- Stiffens the back of a 2 mm sheet control-panel door, 676 mm wide, hinged along its top edge.
- Datum: the door's middle and the back of its sheet.
- Two upright ribs on the door have their inner faces at ±275 mm and are 14 mm deep at this height.
- A gas spring pushes on the left rib only. At this height that comes to as much as 70 N. The single latch that holds it sits 45 mm left of the middle, just below.
- With the door shut, its corners may stand no more than 1 mm off the body.
- A sounder's rim, 8 mm thick, crosses this line within 25 mm of a point 188 mm right of the middle. To come off its studs it must first move 11 mm back.
- 40 a year; white painted neighbours, indoors.

The spring lifts one side of the door while the latch holds it near the middle, so the sheet between them would bow. This rib leads the push across. It is a flat strip of 8 mm S235, laser cut and welded on edge between the uprights, 550 mm long.

It is 30 mm deep. From the left rib to the latch is 230 mm, so 70 N gives 16 N m and 16,000 / (8 x 30² / 6) = 13 MPa. Bending over that length is under 0.1 mm, which leaves nearly all of the 1 mm for the sheet and hinges.

Towards its ends the rib tapers to 14 mm, flush with the uprights. A notch 50 mm wide and 20 mm deep bridges the sounder: its 8 mm rim and 11 mm of travel need 19 mm. The 10 mm left there is enough, because the notch lies on the side away from the spring.

The model, in FreeCAD:

```python
"""Cross rib."""

import FreeCAD as App
import Part
from FreeCAD import Vector

GRILLE_AT = (-188, 154)
RIB_T = 8
DOOR_RIB_X = 279
CROSS_RIB_H = 30


def both_sides(corners):
    """Corners on one side, followed by their mirror images."""
    return [*corners, *[(-x, z) for x, z in reversed(corners)]]


half = DOOR_RIB_X - RIB_T / 2
corners = both_sides([(half, 0), (half, -14), (half - 30, -CROSS_RIB_H)])
points = [Vector(x, -RIB_T / 2, z) for x, z in corners]
rib = Part.Face(Part.makePolygon([*points, points[0]])).extrude(Vector(0, RIB_T, 0))
lower_edges = [
    e for e in rib.Edges
    if abs(e.CenterOfMass.y) < 1e-6 and abs(e.CenterOfMass.z + CROSS_RIB_H) < 1e-6
]
rib = rib.makeFillet(20, lower_edges)

window = Part.makeBox(50, RIB_T, 40, Vector(GRILLE_AT[0] - 25, -RIB_T / 2, -20))
window = window.makeFillet(5, [e for e in window.Edges if abs(e.CenterOfMass.y) < 1e-6])
rib = rib.cut(window)  # bridges the sounder's rim

result = rib.removeSplitter()
Part.show(result)
```
